Lower half of a drone's removable battery case. Datum: front face, underside and centreline; x left, seen from the tail with the nose ahead.

The craft's bay is 34.0 mm wide and 14.0 mm high, and its mouth is 79 mm behind the front face. The pack may stand out by 10 mm, where fingers pull it. An ABS lid will close you at z 12.6.

Inside go:
- a soft lithium cell, 30 x 60 x 9 mm and 32 g, with a 0.7 mm sensor taped beneath it and two 1.4 mm leads forward;
- ahead of it, a charge board 30.8 x 18.1 x 1 mm, its front edge 1.4 mm back, its front corners cut off 1 mm across and 2 mm back, its top at z 9.2, with 1.8 mm holes 3.5 mm back at x -6.5 and 16.5 mm back at x 12.5.

On the board sit a 9 x 3 mm socket, front centre, and an 8 mm wide micro-USB port in the flank nearer the first hole, 8.9 mm back.

In a crash the cell must not reach the board. 300,000 a year; side cores are scarce.

A soft cell needs a stiff closed box, so this is an ABS moulding with 1.15 mm side walls. At 33.6 mm wide it has 0.2 mm of play each side in the bay. The front lower edge is bevelled to lead it in.

A 1.2 mm bulkhead separates cell and charge board. The cell's end bears on it in a crash, and two buttresses back it. One 3.4 mm slot lets the leads through. The cell lies on two ribs 1.8 mm high, which leave room for the sensor, and two stops hold it at the tail.

Four posts carry the charge board, two of them with 1.6 mm pegs for its holes. The openings for socket and USB port run up to the rim, so the mould forms them without side cores. The case is 85 mm long and stands 6 mm out of the bay, with two ribs on each flank there for the fingers.

The part in build123d (millimetres):

```python
"""Battery tray. A closed case; the cell has a room of its own behind the bulkhead.

The origin is the craft's: the tray's front face lies at y -25.5 and its underside at z 3.8; y runs toward the tail.
"""

import math
from functools import cache
from build123d import *

SIDES = (1, -1)
WALL = 1
DRAFT, RIB_DRAFT = 0.7, 0.6
PACK_W = 33.6
PACK_Y = (-25.5, 59.5)
PACK_Z = (3.8, 17.4)
PACK_LEAD_IN = 0.7
TRAY_WALL = 1.15
GRIP_RIBS = [(55.4, 0.6), (58.5, 1.2)]  # y and height of the finger ribs on its flanks, outside the bay
CELL, CELL_Y = (30, 60, 9), -4  # pouch cell 903060
BULKHEAD, CELL_SLOT = 1.2, (3.3, 6.7)  # wall between cell and charge board, and the slot for the cell's leads
CHARGER_Z = 12
CHARGER_T = 1
CHARGER_PEGS, PEG_D = [(-6.5, -22), (12.5, -9)], 1.8
CHARGER_POSTS = [(6.5, -22), (-12.5, -9)]
USB_Y, USB_W = -16.6, 8.2  # USB micro-B
PACK_SOCKET = (9, 5, 3)
RAIL_X = 8


def both_sides(points):
    return [*points, *[(-x, y) for x, y in reversed(points)]]


def inset(points, gap):
    """The corners of an anticlockwise outline, moved inward by gap."""
    moved = []
    for before, here, after in zip(points[-1:] + points[:-1], points, points[1:] + points[:1]):
        a, b = (Vector(here) - Vector(before)).normalized(), (Vector(after) - Vector(here)).normalized()
        way = Vector(-a.Y - b.Y, a.X + b.X) * (gap / (1 + a.dot(b)))
        moved.append((here[0] + way.X, here[1] + way.Y))
    return moved


def outline(points, radius=0):
    area = sum(a[0] * b[1] - a[1] * b[0] for a, b in zip(points, points[1:] + points[:1]))
    with BuildSketch() as sketch:
        Polygon(*(points if area > 0 else points[::-1]), align=None)
        if radius:
            fillet(sketch.vertices(), radius)
    return sketch.sketch


def rect(x0, x1, y0, y1, radius=0):
    return outline([(x0, y0), (x1, y0), (x1, y1), (x0, y1)], radius)


def bar(width, y0, y1, radius=0):
    """A rectangle that is centred on x = 0."""
    return rect(-width / 2, width / 2, y0, y1, radius)


def discs(places, d):
    with BuildSketch() as sketch:
        with Locations(*places):
            Circle(d / 2)
    return sketch.sketch


def disc(x, y, d):
    return discs([(x, y)], d)


def prism(sketch, start, end, draft=0, mode=Mode.ADD, on=Plane.XY):
    """Extrudes a sketch from one level to another; it narrows on its way by the draft."""
    return extrude(on.offset(start) * sketch, abs(end - start), dir=on.z_dir * math.copysign(1, end - start), taper=draft, mode=mode)


def along_x(sketch, start, end, draft=0, mode=Mode.ADD):
    """The same for a sketch in y and z."""
    return prism(sketch, start, end, draft, mode, Plane.YZ)


LID_Z, TRAY_FLOOR = PACK_Z[1] - WALL, PACK_Z[0] + WALL
CELL_Z = LID_Z - CELL[2] - 0.8
PACK_PLAN = both_sides([(PACK_W / 2 - 1.5, PACK_Y[0]), (PACK_W / 2, PACK_Y[0] + 3), (PACK_W / 2, PACK_Y[1])])


@cache
def battery_tray_room():
    with BuildPart() as room:
        prism(outline(inset(PACK_PLAN, TRAY_WALL), 0.5), LID_Z, TRAY_FLOOR, DRAFT)
        prism(bar(PACK_SOCKET[0] + 0.4, PACK_Y[0] - 1, PACK_Y[0] + 2), CHARGER_Z + CHARGER_T - 0.1, LID_Z, -1)
        prism(rect(-PACK_W / 2 - 1, -PACK_W / 2 + 2, USB_Y - USB_W / 2, USB_Y + USB_W / 2), CHARGER_Z + CHARGER_T - 0.3, LID_Z, -1)
    return room.part


bottom, floor, (nose, tail) = PACK_Z[0], TRAY_FLOOR, PACK_Y
inner, face = PACK_W / 2 - 0.6, CELL_Y - 0.3
with BuildPart() as tray:
    prism(outline(PACK_PLAN, 1.2), LID_Z, bottom, DRAFT)
    for y, high in GRIP_RIBS:
        prism(bar(PACK_W + 2 * high, y - 0.65, y + 0.65, 0.4), LID_Z, bottom, DRAFT)
    along_x(outline([(nose, bottom), (nose + 1.3, bottom), (nose, bottom + PACK_LEAD_IN + 0.1)]), -PACK_W / 2, PACK_W / 2, mode=Mode.SUBTRACT)
    add(battery_tray_room(), mode=Mode.SUBTRACT)
    # posts of the charge board, each webbed to the nearest wall, and their pegs
    for x, y in CHARGER_PEGS + CHARGER_POSTS:
        web = rect(x - WALL / 2, x + WALL / 2, nose + 0.6, y) if y < USB_Y else rect(x, math.copysign(inner, x), y - WALL / 2, y + WALL / 2)
        prism(web, CHARGER_Z, floor, -RIB_DRAFT)
        prism(disc(x, y, PEG_D + 1.2 if (x, y) in CHARGER_PEGS else 2), CHARGER_Z, floor, -RIB_DRAFT)
    prism(discs(CHARGER_PEGS, PEG_D - 0.2), CHARGER_Z, CHARGER_Z + CHARGER_T + 0.6, 2)
    # in a crash the cell's whole end bears on the bulkhead, which two buttresses back beside the slot
    for start, end in ((-inner, CELL_SLOT[0]), (CELL_SLOT[1], inner)):
        prism(rect(start, end, face - BULKHEAD, face), LID_Z, floor, -RIB_DRAFT)
    for x in (CELL_SLOT[0] - 1.2, -RAIL_X):
        prism(Pos(x, 0) * bar(WALL, face - 4.5, face - 0.5), CHARGER_Z - 0.3, floor, -RIB_DRAFT)
    # ribs on which the cell lies, and its stops at the tail
    for side in SIDES:
        prism(Pos(side * 10, 0) * bar(TRAY_WALL, CELL_Y + 1, CELL_Y + CELL[1] - 1), floor, CELL_Z)
        prism(Pos(side * 7, 0) * bar(TRAY_WALL, CELL_Y + CELL[1] + 0.3, tail - 0.6), LID_Z - 2, floor, -RIB_DRAFT)

result = tray.part
```
